A pipette's plunger must land on a definite zero and then, pressed harder, go 3 mm further; this part is that movable zero. The datum is the foot of the metering cylinder, whose Ø16.4 bore narrows by 0.02 mm per mm upward. A spring of Ø16.5 pushes the part up against this foot with 10 to 12 N. The plunger's Ø12 washer lands at +9 mm, with a Ø3 rod running on down through the part, and the thumb may press with 35 N. The lower travel ends on a housing shoulder of Ø17.7 at −4.5 mm, inside a Ø19.6 bore. From below it carries a magnet holder with an M14 × 0.75 thread, 5.5 long, and above that a braking collar 3 mm long and Ø12.45 over its ribs, which reaches +7 mm. 50,000 a year.

It slides at every blow-out without grease, so it is acetal, moulded with an unscrewing core.

A Ø19 × 1.5 mm flange does three things: it meets the cylinder's foot from below, takes the spring, and lands on the housing's shoulder after exactly 3 mm. Above it a Ø16 sleeve reaches 9 mm into the cylinder with 0.2 mm a side, tapered like the bore, so the stop stays square.

The top is a 1.2 mm web with a Ø5 hole for the rod. The washer's edge lies almost over the wall beneath, so 35 N mainly shears the web's root: 35 / (π × 12.2 × 1.2) = 0.8 MPa.

The M14 thread runs 6.5 mm up from the part's own foot. Beyond it the bore is a plain Ø12.2, so the holder's ribs are squeezed there and keep its setting. The wall over the thread is 1 mm.

CAD program (build123d, mm):

```python
"""Bottom stop.

It is built upward from its own foot, which lies 1.5 mm below the cylinder's foot.
Sizes that end in _Z are heights in the whole pipette, above the lower end of its shaft, with the plunger up and the dial at 100 µL.
"""

from build123d import *

DRAFT = 0.01  # slope of long moulded walls
SCREW_PITCH = 1.25
TURNS = 10
STROKE = TURNS * SCREW_PITCH
PULL_Z = 159.5
CYLINDER_Z = 138
CYLINDER_BORE = 16.4
STOP_FLANGE_D, STOP_FLANGE_T, STOP_WEB = 19, 1.5, 1.2
STOP_Z, ZERO_Z = CYLINDER_Z - STOP_FLANGE_T, PULL_Z - STROKE
HOLDER_D = 14
BRAKE_Z, BRAKE_BORE = ZERO_Z - 4, 12.2  # a plain bore, in which the holder's ribs keep its setting

r, h, brake = CYLINDER_BORE / 2 - 0.2, ZERO_Z - STOP_Z, BRAKE_Z - STOP_Z
with BuildPart() as stop:
    with BuildSketch(Plane.XZ):
        Polygon((HOLDER_D / 2, 0), (STOP_FLANGE_D / 2, 0), (STOP_FLANGE_D / 2, STOP_FLANGE_T), (r, STOP_FLANGE_T), (r - DRAFT * h, h),
                (2.5, h), (2.5, h - STOP_WEB), (BRAKE_BORE / 2, h - STOP_WEB), (BRAKE_BORE / 2, brake), (HOLDER_D / 2, brake), align=None)
    revolve(axis=Axis.Z)

result = stop.part
```
